The compressor draws its helium from the top of a surge tank. A dip tube in the tank also lifts out the oil that collects at the bottom. Design the fitting in the tank's top that joins this dip tube to the suction line.

- Tank top: a steel dome, 3.04 mm thick, with a 19.05 mm hole in its crown.
- Dip tube: steel, 15.875 mm outside, 1.2 mm wall, 328 mm long. It hangs from the fitting, and its upper end lies 4 mm above the dome's surface at the hole.
- Suction line: copper, same diameter and wall. It ends 7 mm above that surface and is brazed in after the tank is finished, with 8 mm of overlap.
- Flow: 4.67 L/s (the pump takes in 80 mL a turn at 3500 rpm), without a narrower place than the tubes.
- Pressure: up to 29.6 bar.
- One per machine, 2,000 a year.

Both tubes push into sockets of 15.975 mm, one from each end: 8 mm deep for the suction line, 7 mm for the dip tube. A 3 mm land between them stops each tube at its depth. Its bore is 14 mm, wider than the tubes' 13.5, so it doesn't throttle the gas, which passes at 4.67 L/s / 154 mm² = 30 m/s.

The dip tube hangs where nobody can reach it later, and brazing the suction line heats the whole fitting. So the dip tube should be welded in, not brazed. For that the spigot's wall is 1.5 mm, close to the tube's 1.2, and both melt evenly.

The spigot is 18.95 mm in diameter and 3 mm long, and centres the fitting in the dome. Above it the body is 22.225 mm wide and 15 mm high, with a shoulder that rests on the dome. It is turned from S235 bar, which suits both weld and braze.

The part in CadQuery (millimetres):

```python
"""Suction boss."""

import cadquery as cq

SLIP = 0.1  # in sockets and laps that are brazed or welded
BOSS_D = 22.225
BOSS_L = 15
SPIGOT_HOLE = 19.05
SPIGOT_L = 3
SOCKET = 8
SPIGOT_D = SPIGOT_HOLE - SLIP
SUCTION_D = 15.875

DIP_TOP = 4  # in the suction boss

# A boss with its shoulder on z = 0
result = (
    cq.Workplane("XY")
    .circle(BOSS_D / 2)
    .extrude(BOSS_L)
    .edges(">Z")
    .chamfer(1)
    .faces("<Z")
    .workplane()
    .circle(SPIGOT_D / 2)
    .extrude(SPIGOT_L)
    .faces(">Z")
    .workplane()
    .cboreHole(round(SUCTION_D - 2), SUCTION_D + SLIP, SOCKET)
    .faces("<Z")
    .workplane()
    .hole(SUCTION_D + SLIP, SPIGOT_L + DIP_TOP)
)
```
